A 114.3 mm stainless water pipe leaves a robot's hull at the rear. We want a part, fixed to the pipe, that closes the hull round it and passes the hoses' pull of 4.6 kN into the hull.

Take x from the pipe's axis and z from the ground; the pipe is at z 402. The hull's flat face round it reaches from x -100 to 100, up to the deck's top at z 490 and down to a ledge at z 315, whose weld needs a few millimetres of clearance. Six M8 threads lie in that face, at x ±87 and z 465, 385 and 335. They belong to different weldments and may stray by 1 mm.

A 10 mm sponge gasket goes between, held to 6 mm by a 15 mm sleeve at each screw. Hose water and grit all round. One per robot, 200 yearly.

Since it is welded to a stainless pipe and stands in spray, the plate is 304 as well, laser-cut, tumbled and painted.

It covers the whole face: 200 mm wide, from z 322 to 490, which keeps its lower edge 7 mm off the ledge. The corners are rounded to 5 mm. The pipe's hole is 115.5 mm. A close fit for the weld, at 114.6 mm, would be too tight: pipe of this size is sold to about ±0.75%, so it may measure 115.2 mm, 0.6 mm more than such a hole. Round the thinnest pipe, set in the middle, 115.5 mm leaves about 1 mm a side for the weld to bridge.

Pull bends the plate between pipe and screws. Each side takes 2,300 N at 30 mm from the pipe's flank, or 69,000 N mm. On a section 168 mm high and 8 mm thick that is 69,000 / 1,792 = 39 MPa. The thickness also keeps the plate flat between the sleeves, so that the sponge is pressed evenly.

The screw holes are 11 mm, which lets the M8 screws stray 1.5 mm any way. They need washers, as a cap screw's head of 13 mm would barely cover such a hole.

The model, in OpenSCAD:

```openscad
// Pipe plate, drawn lying flat: y is the height above the ground, and z runs from the gasket's side outward.

$fn = 96;

LEDGE_Z = 315;
DECK_Z = 490;
TUNNEL_HALF = 100;
PIPE_D = 114.3;
PIPE_Z = 402;
PIPE_PLATE_T = 8;
PIPE_PLATE_SCREWS = [for (z = [465, 385, 335], x = [-87, 87]) [x, z]];

thick = PIPE_PLATE_T;
opening = PIPE_D + 1.2;  // the pipe may measure 115.2
hole = 11;
corner = 5;
eps = 0.01;

module drill(d, depth, places) {
    for (p = places)
        translate([p[0], p[1], -eps])
            cylinder(d = d, h = depth + 2 * eps);
}

module plate() {
    linear_extrude(thick)
        offset(r = corner)
            offset(delta = -corner)
                translate([-TUNNEL_HALF, LEDGE_Z + 7])
                    square([2 * TUNNEL_HALF, DECK_Z - LEDGE_Z - 7]);
}

difference() {
    plate();
    drill(opening, thick, [[0, PIPE_Z]], $fn = 192);
    drill(hole, thick, PIPE_PLATE_SCREWS);
}
```
